A gas-loaded cylinder helps to hold up the arm of a large robot. Its rear eye swings on this pin, which stands out from the robot's column on one side only. Measured outward from the column's face:
- Column: a bore of 50 mm, 52 mm deep.
- Eye: a spherical bearing with a 50 mm bore. Its inner ring reaches from 15.5 to 50.5 mm and must not turn on the pin or slide along it.
- Cap: its rim is to clamp the inner ring at 50.5 mm, its middle reaches 0.5 mm further in, to 50 mm, and it is held by three M8 screws in a vertical row, 16 mm apart.
- Load: 40 kN across the pin, at the middle of the bearing, when the cylinder's relief opens.
- The bearing is changed in the field.
- 1,000 a year.

This is a cantilever: 40 kN acts 33 mm out from the column. At the face the bending stress in 50 mm is 40,000 × 33 / 12,270 = 108 MPa, which 42CrMo4 carries with a wide margin, so the pin can stay solid and plain.

It is turned, drilled, and ground on both seats. The inner 50 mm is ground to 50.08 and pressed into the column. The outer seat is 49.98, so a fitter can slide the bearing off by hand.

Between them a collar of 60 mm, 15.5 mm long, stops the pin at the column's face and gives the inner ring a shoulder. The pin ends at 49.7 mm, 0.3 mm short of the cap's middle. The ring may be up to 0.12 mm narrower than its 35 mm, and if the pin reached 50 mm, level with the cap's middle, the cap would then stop on the pin and leave the ring loose. With the narrowest ring 0.18 mm is still free, so the cap bears on the ring alone and clamps it against the collar. Three M8 threads in the end take the cap's screws.

The part in build123d (millimetres):

```python
"""Pivot pin. Its axis is z, which points outward from the column's face at z = 0; y is up on the robot."""

import math
from collections import namedtuple
from build123d import *

ADD = Mode.ADD
CUT = Mode.SUBTRACT
PIVOT_X = -435
PIVOT_Z = 628
PIVOT_FACE = -232


def up(z=0, x=0, y=0):
    return Plane((x, y, z), x_dir=(1, 0, 0), z_dir=(0, 0, 1))


def right(y=0, x=0, z=0):
    return Plane((x, y, z), x_dir=(1, 0, 0), z_dir=(0, -1, 0))


def turned(profile, at=Plane.XY, mode=ADD):
    """Revolves a profile of (diameter, height) about the plane's normal. An open profile is closed by a straight line between its ends."""
    with BuildSketch(Plane(at.origin, x_dir=at.x_dir, z_dir=-at.y_dir)) as half:
        Polygon(*dict.fromkeys((d / 2, z) for d, z in profile), align=None)
    return revolve(half.sketch, Axis(at.origin, at.z_dir), mode=mode)


def solid(profile):
    """Closes an outer profile along the axis."""
    return [(0, profile[0][1]), *profile, (0, profile[-1][1])]


def broken(profile, edge=0.5):
    """A closed turning profile whose square outside corners are chamfered."""
    points, out = [Vector(d / 2, z) for d, z in dict.fromkeys(profile)], []
    way = sum(a.cross(b).Z for a, b in zip(points, points[1:] + points[:1]))
    for before, here, after in zip(points[-1:] + points, points, points[1:] + points[:1]):
        a, b = before - here, after - here
        size = min(edge, 0.3 * a.length, 0.3 * b.length)
        sharp = here.X > 0 and abs(a.dot(b)) < 1e-6 and b.cross(a).Z * way > 0 and size >= 0.2
        out += [here + a.normalized() * size, here + b.normalized() * size] if sharp else [here]
    return [(round(2 * p.X, 3), round(p.Y, 3)) for p in out]


def stepped(start, *steps):
    """One side of a profile: from the height start, each (diameter, height) runs to that height."""
    heights = [start, *(z for _, z in steps)]
    return [point for (d, z), last in zip(steps, heights) for point in ((d, last), (d, z))]


def drill(*groups):
    """Cuts groups of holes. Blind ones end in the drill's point."""
    for holes in groups:
        steps = [*([holes.sink] if holes.sink else []), (holes.d, holes.depth), *([(holes.core, holes.core_depth)] if holes.core else [])]
        side = [(d, -z) for d, z in stepped(-holes.clear, *steps)]
        with BuildPart(mode=Mode.PRIVATE) as tool:
            turned([(0, side[0][1]), *side, (0, side[-1][1] - 0.3 * side[-1][0] * holes.point)])
        add([place * tool.part for place in spots(holes)], mode=CUT)


def spots(holes):
    """The place of each screw or pin of a group."""
    return [holes.at.location * Pos(*p) for p in holes.points]


PITCH = {4: 0.7, 5: 0.8, 6: 1, 8: 1.25, 10: 1.5, 12: 1.75, 16: 2}
CLEARANCE = {4: 4.5, 5: 5.5, 6: 6.6, 8: 9, 10: 11, 12: 13.5, 16: 17.5}
HEAD = {4: (7, 3), 5: (8.5, 4), 6: (10, 5), 8: (13, 6), 10: (16, 8), 12: (18, 10), 16: (24, 14)}  # ISO 4762: head, key
Holes = namedtuple("Holes", "at points d depth sink point clear reamed core core_depth pitch", defaults=(None, 0, 0, False, 0, 0, 0))


def tapped(at, points, size, depth, pitch=None, **more):
    pitch = pitch or PITCH[size]
    return Holes(at, points, size, depth, point=1, core=round(size - pitch + 0.01, 1), core_depth=depth + math.ceil(2 * pitch), pitch=pitch, **more)


class Bolts(namedtuple("Bolts", "at points size length grip")):
    """Socket screws whose heads bear on a plane and which clamp a thickness of grip."""

    def passes(self, sink=0, clear=0):
        return Holes(self.at.offset(sink), self.points, CLEARANCE[self.size], sink + self.grip, (round(HEAD[self.size][0] + 1.6), sink) if sink else None, clear=clear)

    def taps(self):
        return tapped(self.at.offset(-self.grip), self.points, self.size, self.length - self.grip + max(2, math.ceil(1.5 * PITCH[self.size])))


TIGHT = 0.02
SLIP = 0.02
PIVOT = right(PIVOT_FACE, PIVOT_X, PIVOT_Z)
PIVOT_BOLTS = Bolts(PIVOT.offset(72), [(0, -16), (0, 0), (0, 16)], 8, 35, 22)
PIVOT_SEATS = (50 + 4 * TIGHT, 50 - SLIP)
PIVOT_END = 49.7  # short of the cap's middle at 50, so that the cap clamps the bearing's inner ring alone
PIVOT_PIN = broken(solid(stepped(-50, (PIVOT_SEATS[0], 0), (60, 15.5), (PIVOT_SEATS[1], PIVOT_END))), 1)


def lathe_piece(profile, *holes):
    with BuildPart() as piece:
        turned(profile)
        drill(*holes)
    return piece.part


PIVOT_PIN_HOLES = [PIVOT_BOLTS.taps()._replace(at=up(PIVOT_END))]

result = lathe_piece(PIVOT_PIN, *PIVOT_PIN_HOLES)
```
